The white ball head of a tabletop robot turns above a fixed collar. This part closes the space between them, turns with the head and holds the head's shell onto its inner frame. Heights are from the ball's centre, on the turning axis.

- Ball: 130 mm in diameter, with a flat underside at -57.8 mm.
- Frame above that floor: screw bosses for 2.9 mm screws at (±12.5, ±12.5) mm, and a spindle up to 23.6 mm in diameter through the middle.
- Collar: a round hole of 61.5 mm. The gap must stay below 1 mm, and this part should reach down to about -75 mm.
- Fixed bearing tower inside: about 37 mm in diameter, top at -66.9 mm. Screw heads 2.4 mm high must clear it.
- When the robot is lifted by its head, 1.0 N m tries to tip the shell off the frame.
- It is seen from all sides: no visible screws or mould lines.
- Make 10,000 a year.

Here a cup turned upside down does both jobs. Its 2.2 mm top plate clamps the ball's floor against the frame with four screws driven from below, where nobody sees them. The tipping moment of 1.0 N m over the 25 mm between screw rows gives about 20 N a screw.

The skirt is 60 mm across, which leaves 0.75 mm to the collar when centred, and ends at -75.4 mm. It is 2 mm thick at its lower edge. Inside, the plate lies 6.9 mm above the bearing tower, so the screw heads clear it by more than 4 mm.

Toward the ball the skirt flares with an 8 mm radius, so the two look like one form. The flare ends in a 0.7 mm land, since a sharp feather edge would not fill or survive handling. The part is injection moulded in ABS, parted at that lip, with the gate on the hidden top.

The model, in FreeCAD:

```python
"""Neck. The skirt that turns in the collar and flares into the ball. It clamps the head's floor against the yoke, the head's inner frame."""

import math
import FreeCAD as App
import Part
from FreeCAD import Vector

WALL = 2.2
DRAFT = 1
PLAY = 0.15  # round a located moulding
SCREW_HOLE = 3.3
TAPE = 0.1
SKIRT_D = 60
SKIRT_T = 2
SKIRT_LIFT = 2.5
DECK_Z = 153.6
HEAD_Z = 231.5
HEAD_R = 65
FLOOR_Z = -55.6  # inner face of the ball's floor
SKIRT_Z = DECK_Z + SKIRT_LIFT - HEAD_Z
BLEND_R, SKIRT_FLARE = 8, 0.25  # the neck flows into the ball
BLEND_LAND = 0.6  # sets the land in place of a feather edge, which comes out 0.68 wide
YOKE_SCREWS = [(x, y) for x in (-12.5, 12.5) for y in (-12.5, 12.5)]
SHOULDER_D = 23


def tan(degrees):
    return math.tan(math.radians(degrees))


def polar(r, degrees):
    return Vector(r * math.cos(math.radians(degrees)), 0, r * math.sin(math.radians(degrees)))


def arc(start, end, centre, r):
    """The short arc of radius r about centre, from start to end."""
    middle = centre + (start + end - centre * 2).normalize() * r
    return Part.Arc(start, middle, end).toShape()


def neck_blend():
    """The blend's centre, and the lip in which it ends, in the XZ plane."""
    x = SKIRT_D / 2 + SKIRT_FLARE + BLEND_R
    centre = Vector(x, 0, -math.sqrt((HEAD_R + BLEND_R) ** 2 - x**2))
    toward = math.degrees(math.atan2(-centre.z, -centre.x) + math.acos(1 - (BLEND_LAND + TAPE) / BLEND_R))
    return centre, centre + polar(BLEND_R, toward)


top, ball_r, (centre, lip) = FLOOR_Z - WALL, HEAD_R + TAPE, neck_blend()

ball_edge = Vector(math.sqrt(ball_r**2 - top**2), 0, top)
blend_start = centre + polar(BLEND_R, 180 - DRAFT)
land_end = lip * (ball_r / lip.Length)
skirt = Part.makePolygon([ball_edge, Vector(0, 0, top), Vector(0, 0, SKIRT_Z), Vector(SKIRT_D / 2, 0, SKIRT_Z), blend_start])
blend = arc(blend_start, lip, centre, BLEND_R)
land = Part.LineSegment(lip, land_end).toShape()
ball = arc(land_end, ball_edge, Vector(0, 0, 0), ball_r)
profile = Part.Face(Part.Wire(skirt.Edges + [blend, land, ball]))
neck = profile.revolve(Vector(0, 0, 0), Vector(0, 0, 1), 360)

length = top - WALL - SKIRT_Z
inner_r = SKIRT_D / 2 - SKIRT_T
cuts = [Part.makeCone(inner_r, inner_r - length * tan(DRAFT), length, Vector(0, 0, SKIRT_Z))]

hole_z = top - 1.5 * WALL
cuts.append(Part.makeCylinder(SHOULDER_D / 2 + 2 * PLAY + 0.1, 2 * WALL, Vector(0, 0, hole_z)))
for x, y in YOKE_SCREWS:
    cuts.append(Part.makeCylinder(SCREW_HOLE / 2, 2 * WALL, Vector(x, y, hole_z)))

for tool in cuts:
    neck = neck.cut(tool)

result = neck.removeSplitter()
Part.show(result)
```
